When a lantern's door is shut, an upright bolt of 1.5 mm wire drops behind this catch on the corner post; it must hold against a 10 N tug and should draw the door in if it is still 2 mm short of shut. From the post's outside corner, with the lowered bolt's tip as zero height, the bolt's centre is 4.25 mm in from the side face and 1.55 mm in front of the front face; it lifts 15 mm, and its guide on the door begins 12 mm up. The door's edge is 6 mm in from the side face, and the post's side offers 13 mm of flat for fixing, from 1 mm behind the corner. One per lantern, 400 a year, used outdoors.

The door covers most of the post's front, so the catch is fixed to the side and reaches round the corner. It is a strip of 1 mm S235, 7 mm wide, laser-cut and formed over a mandrel. Its leaf runs 10 mm back along the post for soldering.

The lip's inner face stands 2.6 mm in front of the post, which leaves the bolt 0.3 mm of play. The lip ends 5.3 mm in from the side face: past the bolt, but 0.7 mm short of the door's edge. A 10 N tug gives 10 x 4.75 = 48 Nmm in the strip, about 41 N/mm2, so it will not open up.

Above the lip the metal flares forward at 30 degrees. The flare gains 2 mm, and with the play and the bolt's 0.4 mm chamfer it catches a door up to 2.7 mm short of shut. It ends 11 mm up, 1 mm below the guide.

CAD program (CadQuery, mm):

```python
"""Keeper. The origin is on the post's side, level with its front and with the middle of the 7 mm strip, about 3.5 mm above the lowered bolt's tip."""

import cadquery as cq

T = 0.5  # from the end of the lip's bend to the start of the mouth
STOUT = 1  # the keeper's sheet, and the inside radius of its bends
WIRE = 1.5
GUIDE_T = 0.8
KEEPER = 7
KEEPER_LEAF = 10
KEEPER_LIP = 4.3
BOLT_PLAY = 0.3
MOUTH, MOUTH_L = 30, 3.5  # its flared top leads the bolt in and draws the door shut

ahead = GUIDE_T + WIRE + BOLT_PLAY - STOUT
front = -ahead - 2 * STOUT  # the lip's outer face

# leaf and lip, bent from one strip
keeper = (
    cq.Workplane("XY")
    .moveTo(-STOUT, KEEPER_LEAF)
    .lineTo(-STOUT, -ahead)
    .tangentArcPoint((2 * STOUT, -2 * STOUT))
    .line(KEEPER_LIP, 0)
    .line(0, STOUT)
    .line(-KEEPER_LIP, 0)
    .tangentArcPoint((-STOUT, STOUT))
    .lineTo(0, KEEPER_LEAF)
    .close()
    .extrude(KEEPER / 2, both=True)
)

# flared mouth on the lip's top edge
edge = cq.Workplane("XY", origin=(STOUT + T, front, KEEPER / 2))
mouth_bend = edge.rect(KEEPER_LIP - T, STOUT, centered=False).revolve(MOUTH, (0, -STOUT), (1, -STOUT))
mouth = (
    edge.rect(KEEPER_LIP - T, STOUT, centered=False)
    .extrude(MOUTH_L)
    .rotate((0, front - STOUT, KEEPER / 2), (1, front - STOUT, KEEPER / 2), MOUTH)
)

result = keeper.union(mouth_bend).union(mouth)
```
